In a small robot's wheel drive, the gearmotor's shaft turns a separate axle that runs in its own bearings. This part lines the motor up with the axle. Two per robot, 4,000 a year, indoors.

Datum: the flat sheet face on which the bearing housing sits; distances run outward along the axle.
- Housing bore: 24 H7, open at the datum.
- Motor boss: 12 mm diameter, reaching from the sheet to 3.0 mm.
- First bearing: 24 mm outside, starts at 6.0 mm. The part must keep its outer ring from moving inward and touch nothing else of it. The lip that holds the bearings at the far end has a 21 mm bore.
- Axle: 12 mm diameter, its end at 3.5 mm. It carries a retaining ring (DIN 471, 12 x 1) 15.1 mm across, whose ears reach up to 9.05 mm from the axis, and turns at 53 rpm.
- Shaft and axle may be out of line by a few hundredths of a millimetre.
- No drive torque passes through the part.

The bearing bore is already the truest surface here, so the part uses it: a ring 23.97 mm outside and 6 mm long, filling the space between sheet and bearing. Its 12.03 mm bore takes the motor boss. With 0.03 mm of play at each fit, the nominal offset is at most 0.03 mm.

The bore is only 3 mm long. Beyond that the ring opens to 21 mm, which leaves a narrow land that meets the bearing's outer ring alone and matches the lip at the other end. The axle's end clears the step by 0.5 mm, and the retaining ring has 2.9 mm round it, or 1.4 mm at its ears.

Loads are small, so I choose 6061-T6 aluminium for quick turning. Outside, recess and bore are cut in one chucking; their concentricity is the whole purpose of the part. A 0.5 mm chamfer leads the motor boss in.

CAD program (CadQuery, mm):

```python
"""Motor pilot. It lies in the bearings' own seat and takes the motor's boss, which puts shaft and axle in line."""

import cadquery as cq

LEAD_IN = 0.5
MOTOR_BOSS = 12
WHEEL_BEARING = (12, 24, 6, 15.8)
MOTOR_PILOT = 6
BLOCK_LIP = 21


def turned(profile):
    """The solid of a profile (radius, height) about Z."""
    return cq.Workplane("XZ").polyline(profile).close().revolve(360, (0, 0), (0, 1))


PILOT_SIZE = (WHEEL_BEARING[1] - 0.03, MOTOR_BOSS + 0.03, MOTOR_PILOT)

outside, bore, length = PILOT_SIZE

result = turned([(bore / 2 + LEAD_IN, 0), (outside / 2, 0), (outside / 2, length), (BLOCK_LIP / 2, length), (BLOCK_LIP / 2, length / 2),
               (bore / 2, length / 2), (bore / 2, LEAD_IN)])
```
